Behind the wing of a 10 kg drone, this roof section closes the radio bay and carries the crew's power-cut button. All sizes in mm, with y aft from under the wing and z from the ground.

- Hull (y: half width, belly, back, exponent of the upper curve): 140: 117, 234, 483, 3.9; 300: 101, 274, 476, 4.4; 450: 83, 318, 469, 4.1.
- Bonded between bulkheads 3 thick at y 152 and 305, and to the lower shell along a seam from z 408 to 416.
- Hatch lid: y 166.4 to 289.6, 123.2 wide, 1 thick. Four M3 screws at x ±55, y 192 and 264; 10 mm bosses under them. It must lift with a fingertip.
- Button at x -96, y 226, z 457, facing 45° outward and up: M12 barrel, 15 mm flange, nut inside.
- The tailplane's force of up to 20 N acts 0.67 m aft, so 13 N·m passes through.
- Yearly need: 40.

The hatch takes out a large part of the roof, so what remains has to be stiff at its edges. The lid's rebate is 1.2 mm deep, and a 6 mm ledge under it frames the opening. Pads at the four screws hold heat-set inserts, with 10.6 mm recesses for the lid's bosses.

Around the outside, flanges 7 mm deep and 1.4 mm thick give glue area on both bulkheads and along the seam. They carry the 13 N·m across to the neighbouring bays. The skin itself is 1 mm.

The button needs a flat seat on a curved shoulder. An 18 mm well, square to its 45° axis, gives the flange one and leaves 3 mm of panel under it for the nut. A 15 mm cup beside the lid lets a fingertip under its edge.

PA12 sintering makes all of this in one piece, and paint finishes it.

CAD program (CadQuery, mm):

```python
"""Upper waist shell."""

import math
import cadquery as cq

LEFT, RIGHT = SIDES = (1, -1)
PLAY = 0.2  # round printed and laser-cut pieces
PLY = 3
LEAD_IN = 0.4  # chamfer on what is pushed home
INSERT_D = {3: 4, 4: 5.6}  # holes of standard heat-set inserts, by screw size
HULL = [(-482, 46, 294, 386, 2.0, 2.0), (-436, 75, 277, 413, 2.05, 2.05), (-340, 104, 249, 450, 2.2, 2.2),
        (-250, 118, 230, 473, 2.4, 2.3), (-130, 126, 216, 489, 2.9, 2.4), (0, 126, 215, 489, 3.4, 2.5),
        (140, 117, 234, 483, 3.9, 2.5), (300, 101, 274, 476, 4.4, 2.8), (450, 83, 318, 469, 4.1, 2.9),
        (590, 63, 359, 467, 3.7, 2.7), (720, 44, 393, 466, 3.1, 2.3), (840, 31, 406, 463, 2.7, 2.3), (962, 18, 414, 458, 2.4, 2.3)]
WALL = 1
FRAMES = [(152, 408), (305, 416)]  # y of each bulkhead, height of the side seam there
FLANGE, FLANGE_T = 7, 1.4  # bonding flanges
REAR_HATCH = (166, 290, 124)  # from, to, width
LEDGE = 6
HATCH_SCREW = 7
SIDE_SCREWS = [192, 264]  # y on both sides
NOTCH_D, NOTCH_DEPTH, NOTCH_OFF, SIDE_NOTCH = 15, 4.5, 3.5, 228  # a fingertip gets under each upper lid
BUTTON_AT, BUTTON_WAY = (-96, 226, 457), (-1, 0, 1)


def at(point, z, x):
    return cq.Plane(cq.Vector(*point), cq.Vector(*x), cq.Vector(*z))


def block(place, x0, x1, y0, y1, z0, z1):
    return (cq.Workplane(place).workplane(offset=z0)
            .moveTo((x0 + x1) / 2, (y0 + y1) / 2).rect(x1 - x0, y1 - y0).extrude(z1 - z0))


def post(place, d, z0, z1):
    return cq.Workplane(place).workplane(offset=z0).circle(d / 2).extrude(z1 - z0)


def insert_hole(d, place, z):
    """The seat of a heat-set insert under a face at z that looks up, with a lead-in and room for the screw's tip."""
    r, bottom = INSERT_D[d] / 2, z - (2 * d + 0.5)
    return (cq.Workplane("XZ", origin=place.origin.toTuple())
            .polyline([(0, z), (r + LEAD_IN, z), (r, z - LEAD_IN), (r, bottom), (0, bottom)]).close()
            .revolve(360, (0, 0, 0), (0, 1, 0)))


def faired(rows, y):
    """The row at y, on curves through the given rows that never overshoot them."""
    rates = [[(v - u) / (b[0] - a[0]) for u, v in zip(a, b)] for a, b in zip(rows, rows[1:])]
    slopes = [rates[0], *([2 * p * q / (p + q) if p * q > 0 else 0 for p, q in zip(a, b)] for a, b in zip(rates, rates[1:])), rates[-1]]
    k = max(0, min(len(rows) - 2, sum(row[0] <= y for row in rows) - 1))
    h = rows[k + 1][0] - rows[k][0]
    t = (y - rows[k][0]) / h
    return [(1 + 2 * t) * (1 - t) ** 2 * a + t * (1 - t) ** 2 * h * p + t * t * (3 - 2 * t) * b + t * t * (t - 1) * h * q
            for a, b, p, q in zip(rows[k], rows[k + 1], slopes[k], slopes[k + 1])][1:]


def hull_row(y, inset=0):
    half, belly, back, above, below = faired(HULL, y)
    step = [inset * math.hypot(1, b - a) for a, b in zip(faired(HULL, y - 0.5), faired(HULL, y + 0.5))]
    return half - step[0], belly + step[1], back - step[2], above, below


def hull_half_width(y, z, inset=0):
    half, belly, back, above, below = hull_row(y, inset)
    rise = (2 * z - belly - back) / (back - belly)
    power = above if rise > 0 else below
    return half * (1 - abs(rise) ** power) ** (1 / power)


def skin_height(x, y):
    """The height of the back."""
    half, belly, back, above, _ = hull_row(y)
    return (belly + back + (back - belly) * (1 - abs(x / half) ** above) ** (1 / above)) / 2


def hull_section(y, inset=0):
    half, belly, back, above, below = hull_row(y, inset)
    steps, points = 20, []
    for k in range(steps + 1):
        across, up = math.sin(k * math.pi / steps), -math.cos(k * math.pi / steps)
        power = above if up > 0 else below
        reach = (abs(across) ** power + abs(up) ** power) ** (-1 / power)
        points.append((half * reach * across, (belly + back) / 2 + (back - belly) / 2 * reach * up))
    pace = half * math.pi / steps
    return cq.Wire.assembleEdges([
        cq.Edge.makeSpline([cq.Vector(side * x, y, z) for x, z in points[::side]],
                           tangents=[cq.Vector(side * pace, 0, 0), cq.Vector(-side * pace, 0, 0)],
                           parameters=list(range(steps + 1)), scale=False)
        for side in SIDES])


def hull(inset, y0, y1):
    steps = max(6, round((y1 - y0) / 28))
    sections = [hull_section(y0 + (y1 - y0) * k / steps, inset) for k in range(steps + 1)]
    return cq.Workplane(obj=cq.Solid.makeLoft(sections))


def ring_rib(y, thickness=FLANGE_T, depth=FLANGE):
    """A rib that stands in from the skin, from y aft."""
    opening = cq.Face.makeFromWires(hull_section(y, WALL + depth))
    return (cq.Workplane("XZ", origin=(0, y, 350)).rect(300, 400).extrude(-thickness)
            .cut(cq.Workplane(obj=cq.Solid.extrudeLinear(opening, cq.Vector(0, thickness, 0)))))


def side_strips(start, end, inset, height):
    """A strip along each side, between two points (y, z), from outside to a depth under the skin."""
    line = [[a + (b - a) * k / 6 for a, b in zip(start, end)] for k in range(7)]
    edge = [cq.Vector(hull_half_width(y, z, inset), y, z - height / 2) for y, z in line]
    outside = [edge[-1], cq.Vector(150, edge[-1].y, edge[-1].z), cq.Vector(150, edge[0].y, edge[0].z), edge[0]]
    outline = cq.Wire.assembleEdges([cq.Edge.makeSpline(edge), *cq.Wire.makePolygon(outside).Edges()])
    strip = cq.Solid.extrudeLinear(cq.Face.makeFromWires(outline), cq.Vector(0, 0, height))
    return cq.Workplane(obj=strip).mirror("YZ", union=True)


def seam_flanges():
    (y0, z0), (y1, z1) = FRAMES
    ends = [(y, z0 + (z1 - z0) * (y - y0) / (y1 - y0)) for y in (y0 + PLY / 2 + 0.5, y1 - PLY / 2 - 0.5)]
    return side_strips(*ends, WALL + FLANGE, 2 * FLANGE_T)


def shell(inside):
    """The upper skin between two bulkheads, with its flanges, and the ribs and bosses inside it."""
    (y0, z0), (y1, z1) = FRAMES
    room = hull(WALL, y0 - 2, y1 + 2)
    for part in [ring_rib(y0 + PLY / 2), ring_rib(y1 - PLY / 2 - FLANGE_T), seam_flanges(), *inside]:
        room = room.cut(part)
    over_seam = cq.Workplane(at((0, y0, z0), (0, z0 - z1, y1 - y0), (1, 0, 0))).rect(400, 400).extrude(200)
    return hull(0, y0, y1).intersect(over_seam).cut(room)


def hatch_prism(hatch, grow=0):
    y0, y1, width = hatch
    return (cq.Workplane("XY", origin=(0, (y0 + y1) / 2, 425))
            .rect(width + 2 * grow, y1 - y0 + 2 * grow).extrude(80)
            .edges("|Z").fillet(8 + grow))


def hatch_layer(hatch, grow, depth):
    """All that lies over the hatch's outline, down to a depth under the skin."""
    return hatch_prism(hatch, grow).cut(hull(depth, hatch[0] - 10, hatch[1] + 10))


def hatch_screws(hatch):
    """The seat of each screw of a hatch: z looks out of the skin, and x toward the nearest edge. The lid's boss reaches 3 under it."""
    x = hatch[2] / 2 - HATCH_SCREW
    return [at((s * x, y, math.floor(skin_height(x, y)) - 2), (0, 0, 1), (s, 0, 0)) for y in SIDE_SCREWS for s in SIDES]


def hatch_ledge(hatch):
    return [hatch_layer(hatch, 3, 2 * WALL + PLAY), *(block(seat, -4.5, 12, -5, 5, -11, 9) for seat in hatch_screws(hatch))]


def hatch_opening(hatch):
    """What the hatch takes out of a shell: its rebate, the way in, and the seats of the bosses and inserts."""
    seats = hatch_screws(hatch)
    way_in = hatch_prism(hatch, -LEDGE)
    for seat in seats:
        way_in = way_in.cut(block(seat, -4.5, 12, -5, 5, -90, -3))
    return [hatch_layer(hatch, 0, WALL + PLAY), way_in, *(post(seat, 10.6, -3, 9) for seat in seats), *(insert_hole(3, seat, -3) for seat in seats)]


def finger_notch(x, y):
    """A cup in the back, and its hollow, which reaches under a lid's edge."""
    lean = skin_height(x - 0.5, y) - skin_height(x + 0.5, y)
    place = at((x, y, skin_height(x, y)), (lean, skin_height(x, y - 0.5) - skin_height(x, y + 0.5), 1), (1, 0, -lean))
    return post(place, NOTCH_D + 2.4, -NOTCH_DEPTH - 1.2, 3), post(place, NOTCH_D, -NOTCH_DEPTH, 3)


button = at(BUTTON_AT, BUTTON_WAY, (0, 1, 0))
cup, notch = finger_notch(REAR_HATCH[2] / 2 + NOTCH_OFF, SIDE_NOTCH)
piece = shell([*hatch_ledge(REAR_HATCH), cup, post(button, 22, -5, 9)])
for hollow in [*hatch_opening(REAR_HATCH), notch, post(button, 18, -2, 12), post(button, 12.2, -12, 0)]:  # the arming button lies in a well
    piece = piece.cut(hollow)

result = piece
```
